Across a dicing saw's upper frame, ties join the left and right posts, which are 30 mm square and 710 mm apart: two at the level of the electrics shelf and two under the roof, 480 a year. Measured from the left post, each shelf tie carries two welded ledges at 255 and 443 mm, with legs 30 mm high and up to 62 N on each; the rear one also holds a cable riser against its front face with M5 screws at 590 and 650 mm, at mid-height. Each roof tie steadies the electrics' mounting plate through a stay, which is screwed to its underside with one M5 at 427 mm.

The ties square the frame across its width and carry part of the shelf. I use the posts' own size, 30 x 30 x 3 S235 tube, sawn to 710 mm. Its side is as high as a ledge's leg, but its corners are rounded to 4.5 mm, so the ledge is welded along the 21 mm of flat between them. That is plenty for 62 N.

Two ledges with 62 N each bend the tie with about 16 N m. At the hole in the underside, its weakest place, that gives about 8 N/mm².

All four ties are alike. Each has two 7 mm holes in the front face for the cable riser and one in the underside for the stay, though no tie uses all three. The spare holes cost a few seconds of drilling, and nobody can weld the wrong tie in.

The holes are countersunk to 9 mm for M5 rivet nuts. Their heads lie flush, so riser and stay sit flat on the tube.

The model, in build123d:

```python
"""Top tie. z runs along it from the left post's face, x points to the rear and y up: the front face is at -x, the underside at -y."""

from collections import Counter
from build123d import *

RIGHT = (1, 0, 0)
REAR = (0, 1, 0)
DOWN = (0, 0, -1)
UP = (0, 0, 1)
BOTH = (-1, 1)
CUT = Mode.SUBTRACT
CLEAR = {3: 3.4, 4: 4.5, 5: 5.5, 6: 6.6, 8: 9, 10: 11, 12: 13.5}
COUNTERBORE = {3: 6.5, 4: 8, 5: 10, 6: 11, 8: 15, 10: 18, 12: 20}
RIVET_NUTS = {5: (7, 9, 10), 6: (9, 11, 11)}
WIDTH, DEPTH, HEIGHT = 810, 960, 1700
SIDE = WIDTH / 2
SHEET, THICK_SHEET = 1.5, 2
DECK_Z = 800
PANEL_RETURN = 20
TUBE = 50
DECK_TUBE = 30
TOP_TUBE = 30
TUBE_WALL = 3
TUBE_CORNER = 4.5
FRAME_X = SIDE - PANEL_RETURN
FRAME_Y1 = DEPTH - SHEET
SHELF_Z = 1290
ROOF_Z = HEIGHT - SHEET
WALL_Y = 420  # dry face of the wet chamber's rear wall
TOP_POST_YS = (WALL_Y + TOP_TUBE / 2, FRAME_Y1 - TOP_TUBE / 2)
FILM_FRAME_T = 1.2
CLAMP_H = FILM_FRAME_T + 1
CLAMP_PIVOT = 4
WAVE_H = 0.8
STAY_X = 72
RISER_LANES = (220, 250, 280, 310)
LANE_PITCH = 30


def place(origin, z=UP, x=None):
    """A place with its z along a way; y points up where z lies level."""
    return Location(Plane(origin, x_dir=x or (RIGHT if z in (UP, DOWN) else Vector(UP).cross(Vector(z))), z_dir=z))


def point(at, *local):
    return tuple((at * Pos(*local)).position)


def heading(at, way):
    return tuple(round(v, 9) + 0 for v in (at * Pos(*way)).position - at.position)


TOP_TIES = [place((TOP_TUBE - FRAME_X, y, z - TOP_TUBE / 2), RIGHT) for z in (SHELF_Z, ROOF_Z) for y in TOP_POST_YS]
RISER = Pos(sum(RISER_LANES) / 4, FRAME_Y1 - TUBE, DECK_Z - DECK_TUBE / 2)


class Bolts:
    """Like screws at one joint. The spots lie on the face of the tapped piece, way points into it, grip is what the heads clamp."""
    KINDS = {"Cap": "ISO4762", "Button": "ISO7380", "Shoulder": f"low-head shoulder screw {CLAMP_PIVOT} x {CLAMP_H + WAVE_H:g},"}
    every, count = [], Counter()

    def __init__(self, head, d, length, grip, way, spots, on=(Location(),)):
        self.head, self.d, self.length, self.grip, self.way = head, d, length, grip, heading(on[0], way)
        self.piece, self.standard = f"{head} screw M{d}x{length}", f"{self.KINDS[head]} M{d}x{length}"
        self.out = tuple(0 - v for v in self.way)
        self.faces = [place(point(at, *spot), self.out) for at in on for spot in spots]
        self.copies = [f"{self.piece}-{self.count[self.piece] + k + 1}" for k in range(len(self.faces))]
        self.count[self.piece] += len(self.faces)
        self.nut, self.nuts = None, {}
        self.every.append(self)

    def into(self, nut, wall, *holders):
        """A wall thinner than the screw's diameter carries nuts. The holders share them in turn."""
        self.nut, self.wall = nut, wall
        self.nuts = {f"{nut}-{self.count[nut] + k + 1}": holders[k * len(holders) // len(self.faces)] for k in range(len(self.faces))}
        self.count[nut] += len(self.faces)
        return self

    def in_tube(self, *tubes):
        return self.into(f"Rivet nut M{self.d}", TUBE_WALL, *tubes)

    def in_sheet(self, *sheets, t=THICK_SHEET):
        return self.into("Clinch nut", t, *sheets)

    def in_stainless(self, *sheets, t=THICK_SHEET):
        return self.into("Stainless clinch nut", t, *sheets)


RISER_BOLTS = Bolts("Button", 5, 12, THICK_SHEET, REAR, [(RISER.position.X + s * LANE_PITCH, y, z) for y, z in (tuple(RISER.position)[1:], (FRAME_Y1 - TOP_TUBE, SHELF_Z - TOP_TUBE / 2))
                                                         for s in BOTH]).in_tube("Deck tie-2", "Top tie-2")
STAY_TIE_BOLTS = Bolts("Button", 5, 12, THICK_SHEET, UP, [(STAY_X, y, ROOF_Z - TOP_TUBE) for y in TOP_POST_YS]).in_tube("Top tie-3", "Top tie-4")


def drilled(piece, bolts, places, d, ends, countersink=0):
    """Holes at those screws of a joint that meet the piece; ends run from the joint's face toward the heads."""
    box = piece.part.bounding_box(optimal=False)
    near = lambda p: all(lo - 8 <= v <= hi + 8 for lo, v, hi in zip(box.min, p, box.max))
    spots = {tuple(round(v, 2) + 0 for v in spot.position): spot for at in places or [Location()] for face in bolts.faces if near((spot := at.inverse() * face).position)}
    if spots:
        with Locations(*[spot * Pos(0, 0, sum(ends) / 2) for spot in spots.values()]):
            Cylinder(d / 2, ends[1] - ends[0], mode=CUT)
        if countersink:
            with Locations(*spots.values()):
                Cone(d / 2, countersink / 2, (countersink - d) / 2, align=(Align.CENTER, Align.CENTER, Align.MAX), mode=CUT)


def cleared(piece, joints, *places, sunk=0):
    """Clearance holes, with counterbores that run up to sunk above the heads' seats."""
    for bolts in joints:
        drilled(piece, bolts, places, CLEAR[bolts.d], (0, bolts.grip))
        if sunk:
            drilled(piece, bolts, places, COUNTERBORE[bolts.d], (bolts.grip, bolts.grip + sunk))


TOP_TIE_L = 2 * (FRAME_X - TOP_TUBE)
w = TOP_TUBE
h = TOP_TUBE
length = TOP_TIE_L
places = TOP_TIES
nutted = [RISER_BOLTS, STAY_TIE_BOLTS]
clears = ()

with BuildPart() as tube:
    with BuildSketch():
        RectangleRounded(w, h, TUBE_CORNER)
        RectangleRounded(w - 2 * TUBE_WALL, h - 2 * TUBE_WALL, TUBE_CORNER - TUBE_WALL, mode=CUT)
    extrude(amount=length)
    for bolts in nutted:
        hole, head, _ = RIVET_NUTS[bolts.d]
        drilled(tube, bolts, places, hole, (-TUBE_WALL, 0), head)
    cleared(tube, clears, *places, sunk=h)

result = tube.part
```
